- Springs push this plate against a friction disc to lock a motor shaft; a magnet pulls it clear by 0.2 mm.
- Datum: motor axis, angles round it.
- Disc in front: lining from 65 to 85 mm diameter.
- Magnet behind: poles from 44 to 60 mm and from 84 to 101.9 mm. At pull-in about 1 mWb passes through the plate.
- Six springs, 6 mm across, 86 N each, on a 93 mm circle at 30° and every 60°.
- Three fixed spacers, 7 mm across, on the same circle at 0°, 120° and 240°. They are ground to suit the plate's thickness.
- Toothed hub inside: 46.5 mm, turning.
- At 180° a plastic arm, 22.4 mm wide, stands 45.8 mm from the axis.
- Room: 108 mm round, 6 mm thick.
- Friction turns the plate with up to 6.8 N m.
- 6,000 a year, dry, about 110 °C.

The plate has to carry flux, stay flat and be guided, all in one flat outline. Mild steel does the first well, and it stamps; both faces are then ground.

It is 4.5 mm thick. Where the flux leaves the inner pole, at 60 mm diameter, the section is π x 60 x 4.5 = 848 mm², so 1 mWb makes 1.2 T, below saturation.

The outside is 101 mm, which covers all but the outermost 0.5 mm of the outer pole and backs the springs fully. The bore is 47.5 mm and clears the turning hub by 0.5 mm all round. A flat 45 mm from the axis leaves 0.8 mm to the arm.

Three open notches, 7.3 mm wide, run on the spacers with 0.15 mm a side. They guide the plate and stop it turning, at 6.8 / (3 x 0.0465) = 49 N each. The notches end just outside the lining, so its whole face stays supported.

The model, in CadQuery:

```python
"""Brake armature."""

import cadquery as cq

LEAD_AT = 180  # degrees round the shaft at which the winding's leads pass the brake
BRAKE_D = 102
BRAKE_FLAT = 45  # leaves room for the connection ring's arm
BRAKE_PCD = 93
SPACER_AT = LEAD_AT + 60
ARMATURE_T = 4.5
ARMATURE_BORE = 47.5
PLATE_D = BRAKE_D - 1
SPACER_D = 7
SPACER_PLAY = 0.3


def beyond_flat(thickness):
    return (
        cq.Workplane("XY")
        .polarArray(BRAKE_FLAT + BRAKE_D / 2, LEAD_AT, 360, 1)
        .rect(BRAKE_D, BRAKE_D)
        .extrude(thickness)
    )


thickness = ARMATURE_T
bore = ARMATURE_BORE
notch = SPACER_D + SPACER_PLAY

notches = (
    cq.Workplane("XY")
    .polarArray(BRAKE_PCD / 2 + 5, SPACER_AT, 360, 3)
    .slot2D(10 + notch, notch)
    .extrude(thickness)
)

plate = (
    cq.Workplane("XY")
    .circle(PLATE_D / 2)
    .circle(bore / 2)
    .extrude(thickness)
    .cut(beyond_flat(thickness))
    .cut(notches)
)

result = plate
```
